A servo's output shaft takes up to 1.27 N m from a 10-tooth pinion (module 0.4, 25°, profile shift +0.5) at 6.2 mm centres, at 2.1:1, and passes it to a horn with the standard 21-tooth, 4.8 mm spline, 3.4 mm deep, and an M2 screw. Measured down from the case's output face, it runs in bearings of 5 mm bore at 0.5 to 2.5 mm and 3 mm bore at 9.9 to 12.9 mm (155 N on the lower), meshes from 2.6 to 5.8 mm in an 8.9 mm round room, and must clear a neighbouring wheel that comes within 1.82 mm of the axis near 9.4 mm. From below it turns a slit 1.5 mm potentiometer shaft without play, its tip at 9.6 mm and its flat 0.45 mm off the axis, facing 120° anticlockwise from the pinion at mid-travel, seen from the horn, and it must hit fixed stops, 0.8 mm beyond the axis on the pinion's side and 6.1 to 9.75 mm deep, at 90° each way. Below 8 mm a 0.55 mm round fills the corner between each stop and the room's wall. Yearly need: 3,000.

The spline ends against a larger bearing seat, so a hob would cut into the seat. I mould the blank in 16MnCr5 powder, which also forms the keyed socket and the stop lug, and hob only the 21-tooth wheel. The part is case-hardened and both bearing seats are ground in one holding. The horn thread stays soft.

The 5 mm upper seat lets its bearing pass over the 4.8 mm spline. The wheel is 8.72 mm across and clears the room by 0.09 mm a side.

Below it the neck is 3.4 mm, which passes the neighbouring wheel with 0.12 mm to spare. At 155 N and a 5.6 mm lever it bends with about 225 MPa.

The lug is 1.6 mm wide, so its flank meets a stop 0.8 mm off the axis exactly at 90°. The hob runs on through it.

The socket is free over most of its depth. Only the last 0.5 mm of the shaft is gripped, where two flats bend each prong in by 0.04 mm.

The model, in CadQuery:

```python
"""Output gear."""

import math
import cadquery as cq

UPPER_SEAM_Z = -8
LEAD_IN = 0.3


class Gear:
    def __init__(self, module, teeth, shift, backlash=0, angle=20, addendum=1):
        self.module = module
        self.teeth = teeth
        self.shift = shift
        self.backlash = backlash
        self.angle = angle
        self.addendum = addendum

    @property
    def pitch_r(self):
        return self.module * self.teeth / 2

    @property
    def tip_r(self):
        return self.pitch_r + self.module * (self.addendum + self.shift)

    @property
    def root_r(self):
        return self.pitch_r - self.module * (1.25 - self.shift)

    @property
    def base_r(self):
        return self.pitch_r * math.cos(math.radians(self.angle))

    def half_tooth(self, r):
        """Degrees from the middle of a tooth to its involute flank at radius r."""
        at_pitch, at_r = math.radians(self.angle), math.acos(min(self.base_r / r, 1))
        thick = self.module * (math.pi / 2 + 2 * self.shift * math.tan(at_pitch)) - self.backlash
        return math.degrees(thick / (2 * self.pitch_r) + math.tan(at_pitch) - at_pitch - math.tan(at_r) + at_r)

    def half_gap(self, r):
        return 180 / self.teeth - self.half_tooth(r)

    @property
    def foot_r(self):
        """The radius at which the root, one full round, runs tangent into the flanks."""
        centre = self.root_r
        for _ in range(50):
            centre = self.root_r + self.base_r * math.radians(self.half_gap(centre))
        roll = math.sqrt(max(centre ** 2 - self.base_r ** 2, 0)) - (centre - self.root_r)
        if roll > 0:
            return math.hypot(self.base_r, roll)
        spread = math.radians(self.half_gap(self.base_r))
        return self.root_r * math.cos(spread) / (1 - math.sin(spread))


ADDENDUM = 0.9  # in modules: the shifted pinions keep a land at their tips
WHEEL = Gear(0.4, 21, -0.5, 0.016, 25, ADDENDUM)
FACE = {2: 0.5, 3: 0.8, 4: 2.0, 5: 3.2}  # width of each mesh
END_PLAY = 0.1
WHEEL_GAP = {4: 0.25, 3: 0.15, 2: 0.15}  # above each wheel
BOSS_H = 0.1
SPLINE = Gear(0.2, 21, 0.7, angle=30)
SPLINE_D, SPLINE_H, SPLINE_CHAMFER = 4.8, 3.4, 0.3
HORN_SCREW_D, HORN_SINK_D = 2, 2.7
HORN_THREAD_L, HORN_DRILL_D, HORN_DRILL_L = 4.5, 1.6, 5.6
UPPER_BEARING, LOWER_BEARING = (5, 8, 2), (3, 7, 3)  # MR85 and 683: bore, outside, width
LIP_Z = -0.5
SPLINE_FOOT_Z = LIP_Z + 0.15  # a cone leads the bearing onto its seat
HUB_SHOULDER_D, HUB_SHOULDER_H, HUB_SHOULDER_Z = 5.7, 0.1, LIP_Z - UPPER_BEARING[2]
NECK_D, NECK_FILLET = 3.4, 0.3  # passes the wheels on pin B
LUG_W, LUG_FOOT_R = 1.6, 3.9  # a rib under two teeth of the output wheel, which meets a post 90 degrees to each side
WHEEL_TOP_Z = {5: HUB_SHOULDER_Z - HUB_SHOULDER_H}
for n in (4, 3, 2):
    WHEEL_TOP_Z[n] = WHEEL_TOP_Z[n + 1] - FACE[n + 1] - WHEEL_GAP[n]
WHEEL_FOOT_Z = {n: z - FACE[n] for n, z in WHEEL_TOP_Z.items()}
WELL_Z = WHEEL_FOOT_Z[2] - BOSS_H
LUG_STEP_Z, LUG_FOOT_Z = UPPER_SEAM_Z + 0.2, WELL_Z + 0.2  # below the step the lug clears the stops' round corners
LOWER_BEARING_Z = -12.9
POT_Z = -13.6
POT_TURN = 30  # the potentiometer stands turned this far in the case, and the output's socket with it, so that neutral is mid-track
POT_SHAFT_D, POT_SHAFT_FLAT, POT_SHAFT_H = 1.5, 0.45, 4  # one flat, this far from the axis, so it fits one way only
SOCKET_PLAY, PINCH, SOCKET_MOUTH = 0.05, 0.04, 0.2
GRIP_Z, SOCKET_END_Z = POT_Z + POT_SHAFT_H - 0.5, POT_Z + POT_SHAFT_H + 0.2
NECK_END_Z, JOURNAL_END_Z = LOWER_BEARING_Z + LOWER_BEARING[2] + END_PLAY, LOWER_BEARING_Z


def polar(r, degrees):
    return r * math.cos(math.radians(degrees)), r * math.sin(math.radians(degrees))


def turned(*points):
    """A solid turned about Z, from the (diameter, z) points of half its section."""
    return cq.Workplane("XZ").polyline([(d / 2, z) for d, z in points]).close().revolve(360, (0, 0), (0, 1))


def tooth_gaps(gear, z, height):
    """All the gaps between a gear's teeth, from level z up; a tooth stands on +X."""
    foot = gear.foot_r
    low, high = max(foot, gear.base_r), gear.tip_r + 0.05 * gear.module
    flank = lambda r, side: polar(r, side * gear.half_gap(r))
    outline = (
        cq.Workplane(origin=(0, 0, z))
        .moveTo(*flank(low, 1))
        .threePointArc(flank((low + high) / 2, 1), flank(high, 1))
        .lineTo(high + gear.module, 0)
        .lineTo(*flank(high, -1))
        .threePointArc(flank((low + high) / 2, -1), flank(low, -1))
    )
    if low > foot:
        outline = outline.lineTo(*flank(foot, -1))
    gap = outline.threePointArc((gear.root_r, 0), flank(foot, 1)).close().extrude(height).val()
    return (
        cq.Workplane()
        .polarArray(0, 180 / gear.teeth, 360, gear.teeth)
        .eachpoint(lambda loc: gap.moved(loc))
    )


def output_blank():
    """The output gear before its wheel is hobbed."""
    tip_d, top, foot = 2 * WHEEL.tip_r, WHEEL_TOP_Z[5], WHEEL_FOOT_Z[5]
    seat_d, journal_d = UPPER_BEARING[0], LOWER_BEARING[0]
    lug = turned(
        (0, foot), (tip_d, foot), (tip_d, LUG_STEP_Z), (2 * LUG_FOOT_R, LUG_STEP_Z),
        (2 * LUG_FOOT_R, LUG_FOOT_Z), (0, LUG_FOOT_Z),
    ).intersect(
        cq.Workplane(origin=(-tip_d, 0, LUG_FOOT_Z))
        .box(tip_d, LUG_W, -LUG_FOOT_Z, centered=(False, True, False))
    )

    # Spline, and below it the wheel between a seat and a shoulder for each bearing
    part = (
        turned(
            (0, SPLINE_H), (SPLINE_D, SPLINE_H), (SPLINE_D, SPLINE_FOOT_Z), (seat_d, LIP_Z),
            (seat_d, HUB_SHOULDER_Z), (HUB_SHOULDER_D, HUB_SHOULDER_Z), (HUB_SHOULDER_D, top),
            (tip_d, top), (tip_d, foot), (NECK_D, foot), (NECK_D, NECK_END_Z),
            (journal_d, NECK_END_Z), (journal_d, JOURNAL_END_Z), (0, JOURNAL_END_Z),
        )
        .faces(">Z").edges().chamfer(SPLINE_CHAMFER)
        .faces("<Z").edges().chamfer(LEAD_IN)
        .edges(cq.selectors.BoxSelector(
            (-NECK_D, -NECK_D, foot - 0.1), (NECK_D, NECK_D, foot + 0.1), boundingbox=True))
        .edges(cq.selectors.BoxSelector(
            (-2, -2, foot - 0.1), (2, 2, foot + 0.1), boundingbox=True))
        .fillet(NECK_FILLET)
        .cut(tooth_gaps(SPLINE, SPLINE_FOOT_Z, SPLINE_H - SPLINE_FOOT_Z))
        .union(lug)
    )

    # Keyed socket for the potentiometer's shaft: lead-in, free length and grip
    r = POT_SHAFT_D / 2 + SOCKET_PLAY
    half_chord = lambda y: math.sqrt(r ** 2 - y ** 2)
    flat = POT_SHAFT_FLAT + SOCKET_PLAY
    part = part.cut(
        cq.Workplane(origin=(0, 0, JOURNAL_END_Z))
        .transformed(rotate=(0, 0, POT_TURN))
        .moveTo(half_chord(flat), flat)
        .threePointArc((0, -r), (-half_chord(flat), flat))
        .close()
        .extrude(GRIP_Z - JOURNAL_END_Z)
    )
    mouth = part.faces("<Z").val().innerWires()
    part = part.newObject(mouth).edges().chamfer(SOCKET_MOUTH)
    high, low = POT_SHAFT_FLAT - PINCH, PINCH - POT_SHAFT_D / 2
    return part.cut(
        cq.Workplane(origin=(0, 0, GRIP_Z))
        .transformed(rotate=(0, 0, POT_TURN))
        .moveTo(half_chord(high), high)
        .threePointArc((r, 0), (half_chord(low), low))
        .lineTo(-half_chord(low), low)
        .threePointArc((-r, 0), (-half_chord(high), high))
        .close()
        .extrude(SOCKET_END_Z - GRIP_Z)
    )


result = (
    output_blank()
    .cut(tooth_gaps(WHEEL, LUG_FOOT_Z, WHEEL_TOP_Z[5] - LUG_FOOT_Z))  # the hob runs on through the lug
    .faces(">Z").workplane(origin=(0, 0, SPLINE_H))
    .cskHole(HORN_SCREW_D, HORN_SINK_D, 90, HORN_THREAD_L)
    .faces(">Z").workplane(origin=(0, 0, SPLINE_H))
    .hole(HORN_DRILL_D, HORN_DRILL_L)
)
```
